Play in a wafer robot's wrist shows up directly at the blade, which must repeat within ±0.2 mm. The wrist has two ball bearings, 20 x 32 x 7, on a fixed 20 mm axle. Your part goes between their inner rings and has to take the play out.

The outer rings turn with the hand, and are held 1.5 apart by a shoulder of 28 bore. The lower inner ring stands on the axle's shoulder. A cap with two M3 screws presses the upper one down until the stack is solid. The inner ring's face reaches 23.8 in diameter; the outer ring starts at 23.9.

Bearing pairs vary. Expect about 0.08 of end play, measured on each pair before assembly, and close it with 0.02 more as preload.

Allow for the payload as 10 N at the wafer's centre, about 210 mm off the axis: a tilting moment of 2.1 N m. The hand swings 180° on the axle. Conditions are clean air, 15 to 35 °C, with no particles allowed. Plan for 600 a year, two in each robot.

Here the length is the function. If the inner rings are clamped closer together than the outer ones, the balls are loaded against both tracks and the play disappears. With the outer rings 1.5 apart, I take off 0.08 of end play and 0.02 of preload, which leaves 1.4.

A turned ring can't be trusted to hundredths, and every bearing pair differs. So it is turned slightly long from stainless 303, then ground to suit its measured pair. Grinding also makes the faces parallel; a wedge would tilt the rings. Tumbling removes burrs that could reach the bearings.

The outside is 23.5, inside the inner ring's 23.8 face, so it can't touch the turning outer rings. It stands 2.25 clear of the shoulder between them. The 20.1 bore slides over the axle.

The section is π/4 x (23.5² - 20.1²) = 116 mm², over eleven times that of two M3 threads (10 mm²), so the clamping screws can't crush it.

The part in build123d (millimetres):

```python
"""Wrist spacer."""

from build123d import *

WRIST_BEARING_ZS = (871.5, 880)
PRELOAD_STEP = 0.1  # each elbow and wrist spacer is ground this much shorter than the shoulder between the outer rings: its pair's measured end play, and 0.02 more
BEARINGS = {684: (4, 5.6, 9, 4), 6000: (10, 15.1, 26, 8), 6001: (12, 17.1, 28, 8), 6804: (20, 23.8, 32, 7), 6805: (25, 28.8, 37, 7)}  # bore, over the inner ring, outside, width
CUT = Mode.SUBTRACT


def make_ring(bore, outside, height):
    with BuildPart() as ring:
        with BuildSketch():
            Circle(outside / 2)
            Circle(bore / 2, mode=CUT)
        extrude(amount=height)
    return ring.part


number = 6804
low = WRIST_BEARING_ZS[0] + PRELOAD_STEP
high = WRIST_BEARING_ZS[1]

bore, shoulder, _, width = BEARINGS[number]

result = make_ring(bore + 0.1, shoulder - 0.3, high - low - width)
```
